- What it's for: the visible top shell of a toy quadcopter. It covers the electronics, gives the toy its looks and helps to brace the body against twist.
- Datum: floor, middle of the craft, nose to +y; mm.
- It stands on a flat deck at z = 44, about 48 wide, from y = -45 to 45. The deck is open over the board, about 40 wide, from y = -29.5 to 25.5.
- The deck has four round cups, 3.8 across and 1 deep, floors at z = 44, at (±14.5, 29) and (±17.3, -33). A 1.7 tapping screw comes up through each, to z = 48.
- Inside, an aerial wire reaches z = 47.2.
- Rotor blades sweep circles of 58 radius about (±63, ±61.5). Where these cross the body, their undersides pass at z = 60.
- Warm air from the board should get out.
- Crashes on its back are normal; weight matters.
- 50,000 a year, from a mould without slides if possible.

Weight and crashes both favour a thin, tough shell, so it is moulded in PP with 0.85 mm walls. Thermoforming would make the skin but not the screw posts.

The shape is a teardrop dome with two tail fins, 100 mm long and 49 mm wide. The crest of its spine reaches z = 59.6 mm, but only along the middle, where no blade passes. Under the blades the shell stays below about z = 54 mm, which leaves some 6 mm.

Four 3.5 mm posts stand in the deck's cups. They sit near the corners, so that the shell ties the deck together against twist. Each screw enters its post by 4 mm.

Raised cockpit and cheek panels, with bevelled edges, shape the surface. Two curved slits, 1 mm wide, let air out near the nose. They open straight upward, so the mould forms them without slides.

The fins' hollows run on to y = -53.6, which leaves a 0.9 mm wall at the rear tips. If they ended at y = -50, the last 4.5 mm would be solid and some 3.5 mm thick, four times the wall; that would show sink marks and slow the moulding. Above the hollow, the ridge at each tip is still up to some 1.8 mm thick, about twice the wall, and may show a faint mark.

The model, in CadQuery:

```python
"""Canopy."""

import math
import cadquery as cq

DECK = 44
CANOPY_WALL = 0.85
DRAFT = 0.75
LEAD_IN = 0.3
SCREW_D = 1.7
PILOT_D = 1.35
BOSS_D = 3.5
ARM_LEAN = 0.15
DOME_ROWS = [(46, 1.0, 45.2), (44.6, 4.4, 47.2), (42, 9.8, 49.7), (38, 15.7, 52.2), (34.5, 19.4, 53.8), (29, 22.3, 55.5), (21, 23.6, 57), (12, 23.5, 57.6),
             (3, 22.6, 57.5), (-7, 22.4, 56.8), (-20, 21, 55), (-35, 16.6, 51.6), (-50, 12.8, 46)]
DOME_FULLNESS, DOME_CREST, CANOPY_BASE = 2.5, 12, DECK - 1.5
COCKPIT = [(13, -22), (14.8, -11), (16.1, 2), (16.6, 15), (15, 25.5), (11, 32.7), (6, 37), (0, 39.8)]
PANEL_LINE, COCKPIT_STEP = (7, -19), 0.6
CHEEK, CHEEK_STEP = [(4.5, -53), (11.9, -20), (14, -20.5), (23.5, 12), (32, 30), (32, 56)], 0.9
STEP_LEVEL, STEP_BEVEL = 54, 0.45  # the panels' outlines hold at this height, and their edges lean in
TAIL_EDGE = [(0, -48.5), (30, -42.5), (30, 50)]
FIN_ROWS = [(0, 12, 17, 47.5, 22.1), (-14, 11, 17.4, 49.2, 23.8), (-26, 10, 17.3, 51.6, 24.5), (-37, 9.8, 17, 52.6, 23.3), (-45, 10, 16.5, 52.6, 20.7),
            (-50, 12.2, 16.1, 52.4, 18.9), (-54.5, 14.1, 15.8, 52.2, 17.4)]  # (y, inner foot, ridge x, ridge z, outer foot)
FIN_HOLLOW_END = (-53.6, 13.7, 15.9, 52.2, 17.7)  # the fin's row where its hollow ends, 0.9 short of the tip
FIN_SHOULDER, FIN_RIDGE_R = DECK + 1.5, 0.5
SPINE_ROWS = [(-0.5, 1.8, 57.4, 5, 55.4), (-4, 2.1, 59.6, 6.8, 56.4), (-38.5, 4.8, 53.4, 10, 47.2), (-48, 9.6, 44.8, 11, 43.6)]  # (y, top half, top z, foot half, foot z)
CHANNEL_DEPTH, CHANNEL_RIM = 0.4, 0.7
SLIT, SLIT_W = [(1.8, 35.6), (6.4, 32.6), (10, 28.6)], 1.0
CANOPY_POSTS = [(14.5, 29), (-14.5, 29), (17.3, -33), (-17.3, -33)]  # at the corners, so that the canopy braces the body against twist
CANOPY_PILOTS = (7.5, 7.5, 6, 6)  # their depths
HUB_TOP = 64.7
BOW_Z = 60


def slope(degrees):
    return math.tan(math.radians(degrees))


def polar(radius, degrees, centre=(0, 0)):
    return (centre[0] + radius * math.cos(math.radians(degrees)), centre[1] + radius * math.sin(math.radians(degrees)))


def inset(points, depth):
    """The corners of an anticlockwise outline, moved inward by depth."""
    corners, moved = [cq.Vector(*p) for p in points], []
    for before, corner, after in zip(corners[-1:] + corners[:-1], corners, corners[1:] + corners[:1]):
        a, b = (cq.Vector(-way.y, way.x).normalized() for way in (corner - before, after - corner))
        shifted = corner + (a + b) * (depth / (1 + a.dot(b)))
        moved.append((shifted.x, shifted.y))
    return moved


def both_sides(half):
    """An anticlockwise outline from its right half."""
    return [*half, *((-x, y) for x, y in reversed(half) if x)]


def polygon(points, plane):
    return cq.Wire.makePolygon([plane.toWorldCoords(p) for p in points], close=True)


def level(z):
    return cq.Plane.named("XY", (0, 0, z))


def across(y):
    """The upright plane at y, with x to the right and z up."""
    return cq.Plane.named("XZ", (0, y, 0))


def loft(sections, ruled=False):
    return cq.Workplane(obj=cq.Solid.makeLoft(sections, ruled))


def turned(profile):
    """A solid of revolution about z, from corners (radius, z)."""
    return cq.Workplane("XZ").polyline(profile).close().revolve(360, (0, 0), (0, 1))


def post(d, root, tip):
    """A boss or core pin that is d across at its tip, with draft toward its root."""
    return turned([(0, root), (d / 2 + abs(tip - root) * slope(DRAFT), root), (d / 2, tip), (0, tip)])


def pilot(mouth, end):
    """The cored hole for a self-tapping screw, with a lead-in."""
    way, taper = math.copysign(LEAD_IN, end - mouth), abs(end - mouth) * slope(DRAFT) / 2
    return turned([(0, mouth), (SCREW_D / 2 + 0.05, mouth), (PILOT_D / 2 + taper, mouth + way), (PILOT_D / 2 - taper, end), (0, end)])


def dome(depth):
    """The canopy's main body at depth under its cheeks."""
    nose, widest, highest = DOME_ROWS[0][0], max(r[1] for r in DOME_ROWS), max(r[2] for r in DOME_ROWS) - CANOPY_BASE
    rows, sections = cq.Edge.makeSpline([cq.Vector(*row) for row in DOME_ROWS]), []
    for k in range(25):
        y, half, top = rows.positionAt(k / 24).toTuple()
        high = top - CANOPY_BASE
        if y > DOME_CREST:
            y, half, high = y - depth * (y - DOME_CREST) / (nose - DOME_CREST), half * (1 - depth / widest), high * (1 - depth / highest)
        else:
            half, high = half - depth, high - depth
        spots = []
        for step in range(13):
            c, s = polar(1, 15 * step)
            reach = (abs(c) ** DOME_FULLNESS + abs(s) ** DOME_FULLNESS) ** (-1 / DOME_FULLNESS)
            spots.append(cq.Vector(half * c * reach, y, CANOPY_BASE + high * s * reach))
        arch = cq.Edge.makeSpline(spots, parameters=list(range(13)))
        sections.append(cq.Wire.assembleEdges([arch, cq.Edge.makeLine(spots[-1], spots[0])]))
    return loft(sections)


def cockpit_outline(z, depth):
    corners = inset(both_sides([PANEL_LINE, *COCKPIT]), depth)[:len(COCKPIT) + 1]
    right, left = ([cq.Vector(way * x, y, z) for x, y in corners] for way in (1, -1))
    rear = cq.Wire.makePolygon([left[1], left[0], right[0], right[1]])
    return cq.Wire.assembleEdges([*rear.Edges(), cq.Edge.makeSpline(right[1:]), cq.Edge.makeSpline(left[1:])])


def cheek_outline(z, depth):
    return polygon(inset(both_sides(CHEEK), depth), level(z))


def panel(outline, depth):
    """The room that a raised panel of the canopy takes, with bevelled edges."""
    return loft([outline(z, depth + STEP_BEVEL * (z - STEP_LEVEL)) for z in (CANOPY_BASE - 1, BOW_Z)], ruled=True)


def fin(depth):
    """The right fin. Its hollow stops short of both ends."""
    sections = []
    for k, (y, inner, ridge_x, ridge_z, outer) in enumerate([*FIN_ROWS[:-1], FIN_HOLLOW_END] if depth else FIN_ROWS):
        corners = [(inner, CANOPY_BASE), (outer + ARM_LEAN, CANOPY_BASE), (outer - ARM_LEAN, FIN_SHOULDER), (ridge_x, ridge_z)]
        section = cq.Face.makeFromWires(polygon(inset(corners, depth), across(y if k else y - depth)))
        ridge = max(section.Vertices(), key=lambda v: v.Z)
        sections.append(section.fillet2D(FIN_RIDGE_R - depth / 5, [ridge]).outerWire())
    return loft(sections)


def spine(depth):
    sections = []
    for y, top_half, top, foot_half, foot in SPINE_ROWS:
        sunk = depth * (1 + CHANNEL_DEPTH)
        half = [(foot_half - depth, CANOPY_BASE - 2), (foot_half - depth, foot - 0.6 * depth), (top_half - 0.4 * depth, top - sunk)]
        sections.append(polygon(both_sides(half), across(y)))
    return loft(sections, ruled=True)


def canopy_skin(depth):
    tail = (
        cq.Workplane(level(CANOPY_BASE - 3))
        .polyline(inset(both_sides(TAIL_EDGE), depth))
        .close()
        .extrude(HUB_TOP - CANOPY_BASE)
    )
    right_fin = fin(depth)
    return (
        dome(depth + CHEEK_STEP)
        .union(dome(depth).intersect(panel(cheek_outline, 1.1 * depth)))
        .union(dome(depth - COCKPIT_STEP).intersect(panel(cockpit_outline, 1.1 * depth)))
        .union(spine(depth))
        .intersect(tail)
        .union(right_fin)
        .union(right_fin.mirror("YZ"))
    )


def slits():
    return (
        cq.Workplane(level(DECK + 4))
        .moveTo(*SLIT[0])
        .threePointArc(*SLIT[1:])
        .offset2D(SLIT_W / 2)
        .extrude(HUB_TOP - DECK)
        .mirror("YZ", union=True)
    )


def channel_rows():
    front, rear = (cq.Vector(*row[:3]) for row in SPINE_ROWS[1:3])
    return [(front + (rear - front) * share).toTuple() for share in (-0.07, 1.1)]


below_deck = cq.Workplane(level(DECK)).rect(200, 200).extrude(-DECK)
canopy = canopy_skin(0).cut(below_deck)

hollow = canopy_skin(CANOPY_WALL)
for x, y in CANOPY_POSTS:  # screw posts
    hollow = hollow.cut(post(BOSS_D, HUB_TOP, DECK).translate((x, y, 0)))
canopy = canopy.cut(hollow)
for (x, y), depth in zip(CANOPY_POSTS, CANOPY_PILOTS):
    canopy = canopy.cut(pilot(DECK, DECK + depth).translate((x, y, 0)))

# the channel between the spine's two ridges
channel = loft([polygon(both_sides([(half - CHANNEL_RIM, top - CHANNEL_DEPTH), (half - CHANNEL_RIM / 3, top + CHANNEL_DEPTH)]), across(y))
                for y, half, top in channel_rows()], ruled=True)
canopy = canopy.cut(channel).cut(slits())

result = canopy
```
